A satellite antenna stands on a thin mast above the drone's hub, away from the power leads. Design the foot that holds the mast upright.

Datum: the top of the hub plate, on the mast's axis. The plate is 4 mm thick with a 4.5 mm hole, and an M4 x 12 screw comes up through it. The mast is a 6 mm round aluminium rod with its lower end 18 mm above the plate. Antenna, mast and head weigh about 60 g together; treat that as acting 130 mm up, at 5 g in any direction in a hard landing. The rim of a cable grommet begins 20 mm from the axis. The foot sits in rain and spray. Quantity: 200 a year.

The load is small: 0.06 × 9.81 × 5 = 3 N, and 3 × 130 = 390 N mm at the plate. What matters is that the mast stands square and doesn't rock on its single screw. I turn the foot from 6061 bar, so that the socket, thread and base share one axis.

The base is 24 mm across. Tipping over its edge, 12 mm from the screw, pulls the screw with 390 / 12 = 33 N, which an M4 holds easily. It also stays 8 mm clear of the grommet. The rim is 4 mm thick, and above it the body tapers to 10 mm at the top, 30 mm up.

The socket is 6.1 mm wide, for a thin glue film, and 12 mm deep, twice the rod's diameter. The M4 thread is 10 mm deep for the 8 mm of screw that reaches it. That leaves 8 mm of solid metal between thread and socket.

CAD program (FreeCAD, mm):

```python
"""Mast foot."""

import FreeCAD as App
import Part
from FreeCAD import Vector

MAST_D = 6
MAST_FOOT_D, MAST_FOOT_RIM, MAST_FOOT_H, MAST_FOOT_THREAD, MAST_SOCKET = 24, 4, 30, 10, 12


def disc(d, z0, z1):
    """A cylinder on the z axis between two heights."""
    return Part.makeCylinder(d / 2, z1 - z0, Vector(0, 0, z0))


rim = disc(MAST_FOOT_D, 0, MAST_FOOT_RIM)
shoulder = Part.makeCone(MAST_FOOT_D / 2, 6.5, 2, Vector(0, 0, MAST_FOOT_RIM))
stem = Part.makeCone(6.5, 5, MAST_FOOT_H - MAST_FOOT_RIM - 2, Vector(0, 0, MAST_FOOT_RIM + 2))
foot = rim.multiFuse([shoulder, stem]).removeSplitter()
foot = foot.cut(disc(MAST_D + 0.1, MAST_FOOT_H - MAST_SOCKET, MAST_FOOT_H))
foot = foot.cut(disc(4, 0, MAST_FOOT_THREAD))  # M4

result = foot
Part.show(result)
```
